We need the floor panel of a low indoor transport robot, 200 a year, its underside 23 mm above dry concrete and all of it inside a skirt at y ±286 and x ±433 from the robot's middle, its ends bowed to a radius of 1246 mm. Welded to it are 25 mm square posts at (−195, ±225), (170, ±165) and (±305, 0), 6 mm gussets with 20 mm tabs at (−137.5, ±233), and eight 28 mm wide skirt brackets, at y ±108 on the ends and x ±185 on the sides, reaching 40 to 44 mm in from the skirt. Casters sweeping a 68 mm radius at (−305, ±100) and (290, ±170) and removable 150 × 45 wheels at (0, ±235) pass through; two pivot seats on top pull upward with up to 1.5 kN each on M6 screws at x −126 and −170, y ±188 and ±218, with 6 mm dowels at y ±203, beside M6 buffers at (−232 and 102, ±202), M5 screws at (386, ±36) and 4.8 mm tie holes at x 190, 255 and 320, y 35.

Everything that must be accurate here is a position in one plane, so I laser-cut the panel from 6 mm S235 and drill, tap and ream it flat, before welding heat can move anything. Six millimetres gives an M6 screw six turns of thread without nuts underneath.

The posts drop into 25.4 mm square slots, 0.2 mm free on each side, and are welded flush with the underside. Gussets get slots with the same play, and the skirt brackets get open notches in the edge, so the plate is its own welding jig.

Caster openings are 146 mm across, 5 mm clear of the sweep all round. The wheel bays run from x −80 to 86 and are open at the side: longer than the wheel's 150 mm, so a whole wheel drops out downward. Dowel holes are reamed to 5.97 mm to grip the 6 mm pins. The outline stays 32 mm inside the skirt, which leaves 11 mm of plate outside the rear caster openings.

The part in CadQuery (millimetres):

```python
"""Base plate. Posts, gussets and skirt brackets stand in its slots, flush with its underside.
z = 0 is that underside, 23 above the floor; the front is -x."""

import math
import cadquery as cq

LENGTH = 875
WIDTH = 580
BOW_R = 1250
RIM_T = 2.5
RIM_PLAY = 1.5  # a side, between the rim of the robot's top deck and the welded frame
RIM_OUT = RIM_T + RIM_PLAY
SKIN_Y = WIDTH / 2 - RIM_OUT
SKIN_BOW_R = BOW_R - RIM_OUT
BOW_X = BOW_R - LENGTH / 2
DOWEL_D = 6
DOWEL_TIGHT = DOWEL_D - 0.03
DECK_SCREW_END, DECK_SCREW_SIDE = (390, 165), (170, 268)
COVER_SCREW_X = 185
SKIRT_SCREW_Y = 108
LAP_T = 4
PLATE_T, BASE_INSET = 6, 32
TUBE = 25
TUBE_R = 3
BAY_X, RAIL_Y = DECK_SCREW_SIDE[0], DECK_SCREW_END[1]
SHORT_POST_X = 305
FRONT_POST_X = -BAY_X - TUBE
FRONT_POST_Y = 225
SLOT_PLAY = 0.2
GUSSET_L = 90
GUSSET_Y = 233
GUSSET_TAB = 20
BRACKET_W = 28
BRACKET_DEPTH = 40
BRACKET_SAG = BRACKET_W ** 2 / (8 * SKIN_BOW_R)
WHEEL_D = 150
WHEEL_W = 45
TRACK = 470
WHEEL_Y = (TRACK - WHEEL_W) / 2
WHEEL_BAY_X, WHEEL_BAY_Y = (-80, 86), 168
HUB_PILOT_DEPTH = 3
OUTPUT_L = 19.5
PIVOT_X = -148
ARM_Y = WHEEL_Y + HUB_PILOT_DEPTH - OUTPUT_L  # inboard face of the beam that carries the wheel and turns in the pivot seat
BEAM_T = 12
BEAM_Y = ARM_Y + BEAM_T / 2
BOSS_IN = 24
BOSS_OUT = 16
BUFFER_X = (-232, 102)
SEAT_Y = ARM_Y + (BOSS_OUT - BOSS_IN) / 2
SEAT_HOLES_X, SEAT_SCREW_Y, SEAT_DOWEL_Y = 22, (-4, 26), 11  # from the seat's middle, y outward; the screws stand each side of the beam
FRONT_CASTER = (-305, 100)
REAR_CASTER = (290, 170)
CASTER_BAY_D = 146
BLOCK_SCREWS = (386, 36)
TIE_HOLE = 4.8
FLOOR_TIE_X = (320, 255, 190)
FLOOR_TIE_Y = 35
SIDES = (-1, 1)


def turned(angle):
    return cq.Location((0, 0, 0), (0, 0, 1), angle)


ENDS = (turned(0), turned(180))  # the front's skirt brackets repeat at the rear, turned half round


def on_side(x, out=0, side=-1):
    """A place on the skin's side, seen from above: its x points outward."""
    return cq.Location((x, side * (SKIN_Y + out), 0)) * turned(side * 90)


def on_bow(y, out=0):
    """A place on the skin's front, seen from above: its x points outward."""
    angle = math.asin(y / SKIN_BOW_R)
    r = SKIN_BOW_R + out
    return cq.Location((BOW_X - r * math.cos(angle), r * math.sin(angle), 0)) * turned(180 - math.degrees(angle))


BUFFERS = [(x, side * BEAM_Y) for side in SIDES for x in BUFFER_X]
CASTERS = [(x, side * y) for x, y in (FRONT_CASTER, REAR_CASTER) for side in SIDES]
POSTS = [(x, side * y) for x, y in ((FRONT_POST_X, FRONT_POST_Y), (BAY_X, RAIL_Y)) for side in SIDES]
SHORT_POSTS = [(i * SHORT_POST_X, 0) for i in SIDES]
GUSSETS = [(FRONT_POST_X + TUBE / 2 + GUSSET_L / 2, side * GUSSET_Y) for side in SIDES]
LAP_SETBACK = {-1: LAP_T, 1: 0}  # the lap strip lies between skirt and bracket on one side of each half
BRACKETS = [place for side in SIDES for place in (on_bow(side * SKIRT_SCREW_Y, -BRACKET_SAG), on_side(-COVER_SCREW_X, -LAP_SETBACK[side], side))]
FLOOR_TIES = [(x, FLOOR_TIE_Y) for x in FLOOR_TIE_X]

SEAT_SCREW_PLACES = [(PIVOT_X + i * SEAT_HOLES_X, side * (SEAT_Y + y)) for side in SIDES for i in SIDES for y in SEAT_SCREW_Y]
SEAT_DOWEL_PLACES = [(PIVOT_X + i * SEAT_HOLES_X, side * (SEAT_Y + SEAT_DOWEL_Y)) for side in SIDES for i in SIDES]
BLOCK_SCREW_PLACES = [(BLOCK_SCREWS[0], side * BLOCK_SCREWS[1]) for side in SIDES]
TUBE_SLOT = TUBE + 2 * SLOT_PLAY


def inner_plan(inset, corner):
    """A plate with the outline well inside the skin, with corners of its own."""
    y = SKIN_Y - inset
    r = SKIN_BOW_R - inset
    x = math.sqrt(r ** 2 - y ** 2) - BOW_X
    return (
        cq.Workplane("XY")
        .moveTo(-x, -y)
        .lineTo(x, -y)
        .threePointArc((r - BOW_X, 0), (x, y))
        .lineTo(-x, y)
        .threePointArc((BOW_X - r, 0), (-x, -y))
        .close()
        .extrude(PLATE_T)
        .edges("|Z")
        .fillet(corner)
    )


def rounded_slots(places, length, width, radius):
    return (
        cq.Workplane("XY")
        .pushPoints(places)
        .rect(length, width)
        .extrude(PLATE_T)
        .edges("|Z")
        .fillet(radius)
    )


wheel_bays = rounded_slots(
    [(sum(WHEEL_BAY_X) / 2, side * (WHEEL_BAY_Y + WHEEL_D / 2)) for side in SIDES],
    WHEEL_BAY_X[1] - WHEEL_BAY_X[0], WHEEL_D, 12,
)
post_slots = rounded_slots(POSTS + SHORT_POSTS, TUBE_SLOT, TUBE_SLOT, TUBE_R)
gusset_slots = (
    cq.Workplane("XY")
    .pushPoints(GUSSETS)
    .rect(GUSSET_TAB + 2 * SLOT_PLAY, PLATE_T + 2 * SLOT_PLAY)
    .extrude(PLATE_T)
)
bracket_slot = (
    cq.Workplane("XY")
    .center(-BRACKET_DEPTH / 2, 0)
    .rect(BRACKET_DEPTH, BRACKET_W + 2 * SLOT_PLAY)
    .extrude(PLATE_T)
)

plate = inner_plan(BASE_INSET, 50).cut(wheel_bays).cut(post_slots).cut(gusset_slots)
for end in ENDS:
    for bracket in BRACKETS:
        plate = plate.cut(cq.Workplane(obj=bracket_slot.val().moved(end * bracket)))

for places, diameter in (
    (CASTERS, CASTER_BAY_D),
    (SEAT_SCREW_PLACES + BUFFERS, 6),
    (SEAT_DOWEL_PLACES, DOWEL_TIGHT),
    (BLOCK_SCREW_PLACES, 5),
    (FLOOR_TIES, TIE_HOLE),
):
    plate = plate.cut(cq.Workplane("XY").pushPoints(places).circle(diameter / 2).extrude(PLATE_T))

result = plate
```
